- The pressure tube of a single-acting cylinder that lifts a pallet truck's forks; 150 a year.
- Datum: the tube's lower end, height 0.
- Below: a steel base with a 49.9 mm spigot, 12 mm long. Its rim tapers from 57 mm at height 0 to 65 mm at 4 mm below, as half of a V.
- Inside: a 50 mm piston, 30 mm long. It rests on the spigot and travels 120 mm. Its seal lies 10.8 to 15 mm above its lower face.
- Above: a gland with an M54 x 2 thread at heights 162 to 173, a 55.9 mm register above it, and a flange that seats at 186. It stops the piston.
- The rod side carries no pressure and must breathe.
- Pressure: 150 bar at most, which also presses the piston on the gland with 29.5 kN.
- Room: 90 mm across.

The seal needs a fine round bore and the gland needs a coaxial thread, so the tube is turned from thick S355 tube, and its 50 mm bore is honed. An outside diameter of 65 mm matches the base and leaves a 7.5 mm wall. At 15 MPa the inner surface sees about 58 MPa.

The lower end has the other half of the V, for the weld to the base. The seal never comes closer than 22.8 mm to the root of that seam, so weld distortion stays out of its path.

At full stroke the seal's top is at 147 mm, and the honed bore runs to 153. Above it the bore opens through a runout into the M54 x 2 thread and a 56 mm register. The thinnest section that carries the stop load, just below the thread, has about 960 mm², which gives 31 MPa. A 3 mm hole at 158 mm, beyond the seal's reach, lets the rod side breathe.

The model, in FreeCAD:

```python
"""Cylinder tube. Its lower end, height 0 in the brief, lies at z = 42."""

import FreeCAD as App
import Part
from FreeCAD import Vector

X = Vector(1, 0, 0)
Z = Vector(0, 0, 1)


def spin(*profile):
    """Revolves a profile of (diameter, z) about z."""
    points = [Vector(d / 2, 0, z) for d, z in profile]
    section = Part.Face(Part.makePolygon(points + points[:1]))
    return section.revolve(Vector(0, 0, 0), Z, 360)


RAM_SEAM = 42
RAM_MOUTH = 228
RAM_BORE = 50
BORE_END = RAM_MOUTH - 33  # the piston's long crown meets the gland while the seal is still 6 short of the honed bore's end

z = RAM_MOUTH
tube = spin(
    (RAM_BORE, RAM_SEAM), (57, RAM_SEAM), (65, RAM_SEAM + 4), (65, z),
    (57, z), (56, z - 1), (56, z - 10), (54, z - 10), (54, z - 26),
    (54.6, z - 26), (54.6, z - 30), (51, z - 30), (RAM_BORE, BORE_END),
)  # M54 x 2
tube = tube.cut(Part.makeCylinder(3 / 2, 40, Vector(0, 0, z - 28), X))  # the rod side breathes here

result = tube
Part.show(result)
```
